A tilting spindle carrier needs a cap over the spindle's tail and its plugs. Datum is the carrier's top face on the spindle's axis. That face is 150 × 240 mm with 25 mm bevelled corners. The tail, 120 mm across, rises 55 mm from it, with sockets on its rear side. Nine lines up to 8 mm thick come up through a groove 40 mm wide, 78 to 120 mm behind the axis, and bend over to the sockets. A 2 mm lid on the carrier's rear face closes the groove's back and ends level with the datum. Four M6 threads in the top face stand 70 mm apart across and 190 mm apart from front to rear, centred on the axis. The carrier tilts about an axis 95 mm below the datum, between walls 156 mm apart, and everything must stay within 195 mm of that axis. Chips and coolant splash it. It comes off for service; four a year.

The swing decides the outline. A cap 84 mm high with the carrier's full 240 mm depth would reach about 215 mm from the tilting axis and strike. So only a round tower, 136 mm across, rises to 84 mm; with its rim rounded to 12 mm it sweeps 188 mm. The eight-sided base stops at 50 mm and draws in by 28 mm at front and rear.

Inside, a 124 mm bore clears the tail by 2 mm all round. A 52 mm wide passage leads the lines in from the groove, and an 84 × 80 mm bay beside the sockets gives them room to bend. The tower, the roofs and the passage's rear have walls of about 4 to 8 mm, but there is only 2.5 mm between the passage and the counterbores of the two rear screws. The base is 13 mm thick beside the bore and solid in front, for up to 58 mm. Such bulk cools slowly and can warp the joint face, so its flatness is checked before the cap is fitted.

These joined hollows under a stepped outside suit powder printing in PA12, which needs no mould for four a year and stands splashes. Four M6 screws sit in deep counterbores on 8 mm of material, so they are reached from above.

Liquid sealant closes the joint with the carrier. Across the groove, though, a cap that ended flush with the carrier would meet the lid only along an edge, which leaves the sealant no width, and coolant could seep in to the plugs. So a lip there, 52 mm wide and 5 mm high, reaches 2 mm further to the rear and lies on the lid's top edge. It passes the groove by 6 mm at each side.

CAD program (build123d, mm):

```python
"""Carrier crown. With the carrier tilted by 90 degrees it comes off, and the spindle's plugs and unions lie open."""

from types import SimpleNamespace as Sizes
from build123d import *

CLEAR = {3: 3.4, 4: 4.5, 5: 5.5, 6: 6.6, 8: 9, 10: 11, 12: 13.5, 20: 22, 24: 26}  # ISO 273
CARRIER = Sizes(w=150, depth=240, h=190, corner=25, relief=121, recess=176, floor=63, ties=(142, 68), shell_screws=(70, 190))
WAY = Sizes(w=40, side=(62, 50), back=(25, 70), groove=42, lid=(98, 135, 2), lid_screws=(70, 88), lid_screw_z=16, crown=(52, 5), bay=(84, 80))  # the lines' way round the spindle; crown: the passage's width and its rear wall; bay: width and depth
SPINDLE = Sizes(d=120, flange=143, flange_t=15, circle=132, nose=195, tail=150, flat=(20, 100), socket=12)
CROWN = Sizes(shoulder=50, taper=28, d=136, top=84, wall=4)
UP = (Align.CENTER, Align.CENTER, Align.MIN)
ADD, CUT = Mode.ADD, Mode.SUBTRACT


def row(pitch, count):
    return [pitch * (k - (count - 1) / 2) for k in range(count)]


def grid(dx, dy, nx=2, ny=2, at=(0, 0)):
    return [(at[0] + x, at[1] + y) for x in row(dx, nx) for y in row(dy, ny)]


def spots(points, z=0):
    return [Pos(x, y, z) for x, y in points]


def outline(points, mode=ADD):
    Polygon(*points, align=None, mode=mode)


def disc(d, z0, z1, mode=ADD, at=(0, 0)):
    with Locations((*at, z0)):
        Cylinder(d / 2, z1 - z0, align=UP, mode=mode)


def block(w, depth, z0, z1, mode=ADD, at=(0, 0)):
    with Locations((*at, z0)):
        Box(w, depth, z1 - z0, align=UP, mode=mode)


SHELL_GRIP, SHELL_SINK = 8, 13


def carrier_section(taper=0):
    """The carrier's eight-sided section; taper draws its front and back in."""
    with BuildSketch() as section:
        Rectangle(CARRIER.w, CARRIER.depth - 2 * taper)
        chamfer(section.vertices(), CARRIER.corner)
    return section.sketch


w, wall = WAY.crown
with BuildPart() as crown:
    loft([carrier_section(), Plane.XY.offset(CROWN.shoulder) * carrier_section(CROWN.taper)], ruled=True)
    block(w, wall + WAY.lid[2], 0, wall, at=(0, (CARRIER.depth - wall + WAY.lid[2]) / 2))  # its lip lies on the top edge of the carrier's lid
    disc(CROWN.d, 0, CROWN.top)
    fillet(crown.edges().group_by(Axis.Z)[-1], 3 * CROWN.wall)
    disc(SPINDLE.d + CROWN.wall, 0, CROWN.top - 2 * CROWN.wall, CUT)
    with BuildSketch(Plane.YZ):
        outline([(0, 0), (CARRIER.depth / 2 - wall, 0), (CARRIER.depth / 2 - CROWN.taper - wall / 2, CROWN.shoulder - wall), (0, CROWN.shoulder - wall)])
    extrude(amount=w / 2, both=True, mode=CUT)
    block(*WAY.bay, 0, CROWN.shoulder - wall, CUT, (0, WAY.bay[1] / 2))
    with Locations(*spots(grid(*CARRIER.shell_screws), CROWN.top)):
        CounterBoreHole(CLEAR[6] / 2, SHELL_SINK / 2, CROWN.top - SHELL_GRIP)

result = crown.part
```
